An arm's harness enters the drone's body through a hollow side beam, and something has to hold it there and keep it off the metal edges. The harness is a round bundle of 15 mm.

Take the middle of the beam's inner wall as datum, on the hole's axis. That wall is 1.6 mm thick with a 25 mm hole. A 1.6 mm web inside the beam meets the hole's edge at two opposite points. The beam's outer wall, 24 mm away over the outsides, has the same hole. Behind it a 6 mm plate has a hole that opens from 25 to 26 mm. The plate's outer face is 29.2 mm from the datum.

The harness flexes whenever the arm folds. A dealer must be able to take the arm off with its wires on, and their lugs and plug pass the bare 25 mm hole. The electronics have seals of their own, so this part need not be watertight. Rain, fertiliser, 0 to 45 °C. Make 80,000 a year.

A moulded EPDM grommet does this in one piece: it stretches over the edge of the hole and stands weather and fertiliser.

A 1.6 mm groove takes the beam's wall, between a 31 mm flange inside the body and a 26.6 mm lip. The lip tapers, so the grommet pushes in from the body side. It is notched 4.8 mm wide at two places, where it would otherwise meet the beam's web.

The bundle runs in a 14 mm bore through a 6 mm thick disc, flared at both ends so that the harness can bend without an edge. A 15 mm bore would not hold it: it would be just as wide as the bundle, and the groove's floor is just as wide as the beam's hole, so nothing would squeeze the harness and it could slide when the arm folds. The 14 mm bore leaves 5.5 mm of rubber round the bundle, which the beam's wall squeezes by 0.5 mm. From the disc a thin skirt runs out to the plate's outer face. It covers the drilled walls and the cut web all the way, and thins from 1.7 to 0.9 mm.

One slit runs the whole length. The grommet opens there and comes off the harness, and the lugs and plug then pass the empty hole.

CAD program (CadQuery, mm):

```python
"""Cable seal. A grommet in the side beam's inner wall, which grips the arm's harness. Its skirt lines the way out through beam and fork.
It is slit and comes off the harness, whose lugs and plug then pass the beam: an arm is changed with its wires on."""

import cadquery as cq

BEAM_X = 162
BEAM_W = 24
BEAM_WALL = 1.6
BEAM_OUT = BEAM_X + BEAM_W / 2
PIVOT_X = 206
FORK_BACK, FORK_FACE = BEAM_OUT - PIVOT_X, -26
CABLE_WAY_D = 25
BUNDLE_D = 15
BUNDLE_SQUEEZE = 0.5  # of the rubber between the harness and the beam's wall

r, bore, half = CABLE_WAY_D / 2, BUNDLE_D / 2 - BUNDLE_SQUEEZE, BEAM_WALL / 2
mouth = half - BEAM_W + FORK_BACK - FORK_FACE

seal = (
    cq.Workplane("XZ")
    .polyline([(bore + 1, -3), (r - 1.8, -3), (r - 1.4, mouth), (r - 0.5, mouth), (r - 0.1, -3), (r + 0.8, -half - 0.4), (r + 0.8, -half), (r, -half),
               (r, half), (r + 3, half), (r + 3, 3), (bore + 1, 3), (bore, 1.5), (bore, -1.5)])
    .close()
    .revolve(360, (0, 0, 0), (0, 1, 0))
)

# the lip is notched for the beam's web
notches = (
    cq.Workplane("XY", origin=(0, 0, -3.2))
    .pushPoints([(r + 0.35, 0), (-r - 0.35, 0)])
    .rect(1.3, 4.8)
    .extrude(3.2 - half)
)

slit = (
    cq.Workplane("XY", origin=(0, 0, mouth))
    .center(0, (r + 5) / 2)
    .rect(1.6, r + 5)
    .extrude(3 - mouth, taper=0.5)
)

result = seal.cut(notches).cut(slit)
```
